- Job: a sliding bolt that holds one end of a hatch on a small survey aircraft. It is drawn back by a fingertip and snaps shut by itself.
- Datum: x = 0 at the latch's front face, nose toward +x; z = 0 in the middle of the channel.
- Channel, in ASA: 10.4 mm wide, 4.4 mm high, with a stop for the bolt's tail at x = −21.
- Lid over the channel: z 2.2 to 3.7, with a slot for the finger grip from x = −16.9 to −4.5, 10.4 mm wide.
- Spring: 4 mm across, pushes on the tail at x = −16 with about 2 N, rising to 4 N.
- Keeper: its lip starts at x = 0.4 and its pocket ends at x = 5. While shutting, the lip meets the nose from below. The lip's edge has a 2 mm bevel at 45° for this, except at the hatch with the lever, which is shut with the bolt drawn back.
- At one hatch, a lever pushes the grip toward −x with up to 18 N, 9 to 13 mm above the datum.
- Travel: 5 mm. Dusty, dry air.
- 8,000 a year.

The bolt must slide dry in ASA thousands of times, so it is acetal. Injection moulding makes bolt and grip in one piece.

The plate is 10 × 4 mm, which leaves 0.2 mm of play on each side. It runs from x = −16 to 4, so the nose reaches 3.6 mm past the edge of the lip and still stays 1 mm short of the pocket's end. A 45° ramp under the nose turns the closing push into travel, and leaves 1.3 mm of thickness at the tip. The ramp starts at x = 1.3, which is 0.9 mm past the edge of the lip, so it needs the lip's bevel: a square lip would catch on the flat behind the ramp. The flat upper face does the holding.

The grip is 7 mm long and rises to z = 13, where both finger and lever reach it. Its front rests on the end of the lid's slot, which sets the closed position.

A solid grip would sink as it cools. It is cored from below to 1.5 mm walls and a 2 mm top, and nose and tail have shallow hollows too. The hollows and outer sides have 0.6° of draft.

The part in build123d (millimetres):

```python
"""Latch bolt."""

import math
from build123d import *

LEAST_DRAFT = 0.6
BOLT_W = 10
BOLT_T = 4
BOLT_TAIL = 16
BOLT_NOSE = 4
BOLT_RAMP = 2.7
KNOB_X, KNOB_L, KNOB_H = -8, 7, 13


def upright(y):
    """The plane of side outlines (x, z) at y; its normal points to the right."""
    return Plane.XZ.offset(-y)


def prism(points, plane, depth, radius=0, draft=0):
    """An outline on a plane, with rounded corners, extruded along its normal."""
    with BuildPart() as solid:
        with BuildSketch(plane) as outline:
            add(polygon(points))
            if radius:
                fillet(outline.vertices(), radius)
        extrude(amount=abs(depth), dir=plane.z_dir * math.copysign(1, depth), taper=draft)
    return solid.part


def slab(points, y0, y1, radius=0):
    """A side outline (x, z) from y0 to y1."""
    return prism(points, upright(y0), y0 - y1, radius)


def polygon(points):
    return Face(Wire.make_polygon(points if sum(a[0] * b[1] - b[0] * a[1] for a, b in zip(points, [*points[1:], points[0]])) > 0 else points[::-1]))


def bolt_hollows(grow=0):
    """Knob, nose and tail are cored out from below."""
    hollows = []
    for x, length, depth in ((KNOB_X, KNOB_L - 3, KNOB_H), (-1.7, 3, BOLT_T / 2), (-13.2, 2.6, BOLT_T / 2)):
        with BuildPart() as hollow:
            for z, lean in ((0, 0), (depth + grow, depth * math.tan(math.radians(LEAST_DRAFT)))):
                with BuildSketch(Plane.XY.offset(z - BOLT_T / 2)):
                    with Locations((x, 0)):
                        RectangleRounded(length + 2 * (grow - lean), BOLT_W - 3.3 + 2 * (grow - lean), 1)
            loft()
        hollows.append(hollow.part)
    return hollows


def bolt_ramp(beyond=1):
    """The lead-in under the nose, on which the bolt is pushed back as a hatch shuts."""
    foot, top = -BOLT_T / 2, BOLT_RAMP - BOLT_T / 2
    return slab([(BOLT_NOSE - BOLT_RAMP - 1, foot - 1), (BOLT_NOSE, top), (BOLT_NOSE + beyond, top), (BOLT_NOSE + beyond, foot - 1)], -BOLT_W, BOLT_W)


with BuildPart() as bolt:
    with BuildSketch(Plane.XY.offset(-BOLT_T / 2)):
        with Locations(((BOLT_NOSE - BOLT_TAIL) / 2, 0)):
            Rectangle(BOLT_TAIL + BOLT_NOSE, BOLT_W)
    extrude(amount=BOLT_T, taper=LEAST_DRAFT)
    add(bolt_ramp(), mode=Mode.SUBTRACT)
    with BuildSketch(Plane.XY.offset(BOLT_T / 2)):
        with Locations((KNOB_X, 0)):
            RectangleRounded(KNOB_L, BOLT_W - 0.3, 2.5)
    extrude(amount=KNOB_H - BOLT_T / 2, taper=LEAST_DRAFT)
    fillet(bolt.edges().group_by(Axis.Z)[-1], 1)
    add(bolt_hollows(), mode=Mode.SUBTRACT)

result = bolt.part
```
